A pair of angular-contact bearings (60 x 85 x 13 each, 26 together) must stay tight in an aluminium housing from -25 to +70 °C, because it fixes the aim of a camera head. Between housing and bearings there is room for one ring, and that is your part.

Measured from the housing's shoulder, the housing's bore is Ø95 and 25.5 deep. The bearings stand on the same shoulder, Ø78 inside, and reach 26. A clamp with six M4 screws presses on their outer rings there and must touch nothing else. At 20 °C the outer rings should have about 0.01 mm of play, so that they slide in by hand.

The radial load is about 0.4 kN and the space is sealed. Sixty a year.

Aluminium grows faster than bearing steel, so the ring has to behave like the bearings and still hold in the housing. It is 420 stainless, turned from tube, then ground inside and out.

Outside it is ground 0.09 mm over the housing's measured bore, Ø95.09 on a bore of exactly Ø95, and shrunk in. Ground to a fixed size it could come loose in the heat, as an H7 bore may be 0.035 mm over. From 20 to 70 °C the housing gains 95 x 13e-6 x 50 = 0.06 mm on it, so 0.03 mm of grip is left.

The bore is ground to Ø85.065. Shrinking the ring in closes it by a little over half the grip, about 0.054, which leaves the 0.01 mm of play asked for. In the cold the housing squeezes harder and the fit turns slightly tight.

In the heat the bore opens again. At 70 °C the 0.03 mm of grip closes it by only 0.018, and the bearings outgrow the ring by 0.007, so the play is 0.065 - 0.018 - 0.007 = 0.04 mm. There the clamp keeps the pair tight. At 1.5 kN a screw it presses with 9 kN at 20 °C, but by 70 °C the housing has outgrown the bearings lengthwise too, by 26 x 11.6e-6 x 50 = 0.015 mm. The clamp is a stainless ring 7.94 thick, with its screws 12 mm outside the line where it presses. Under 9 kN it dishes by about 0.05 mm and the screws stretch by nearly 0.01, so the 0.015 costs about a quarter of the force and nearly 7 kN is left. With a friction of 0.1 the shoulder alone then holds nearly 0.7 kN, against a load of 0.4.

The ring is 25.5 mm long, so the bearings stand 0.5 mm proud and the clamp bears on them alone.

The part in CadQuery (millimetres):

```python
"""Tilt liner."""

import cadquery as cq

CLAMP_GAP = 0.5  # the bearings stand this far proud of the liner and the housing's bore, so that the clamp bears on them alone
LEAD_IN = 0.5
TILT_BEARING = (60, 85, 13)
TILT_LINER_D = 95
FIXED_FIT = (0.09, 0.065)
TILT_SHOULDER = 214
TILT_END = TILT_SHOULDER + 2 * TILT_BEARING[2]


def liner(bearing, d, fit, start, end):
    grip, room = fit
    return (
        cq.Workplane("XY")
        .circle((d + grip) / 2)
        .circle((bearing[1] + room) / 2)
        .extrude(end - start)
        .faces("|Z")
        .edges()
        .chamfer(LEAD_IN)
    )


MOTOR_FLOOR = TILT_END - CLAMP_GAP

result = liner(TILT_BEARING, TILT_LINER_D, FIXED_FIT, TILT_SHOULDER, MOTOR_FLOOR)
```
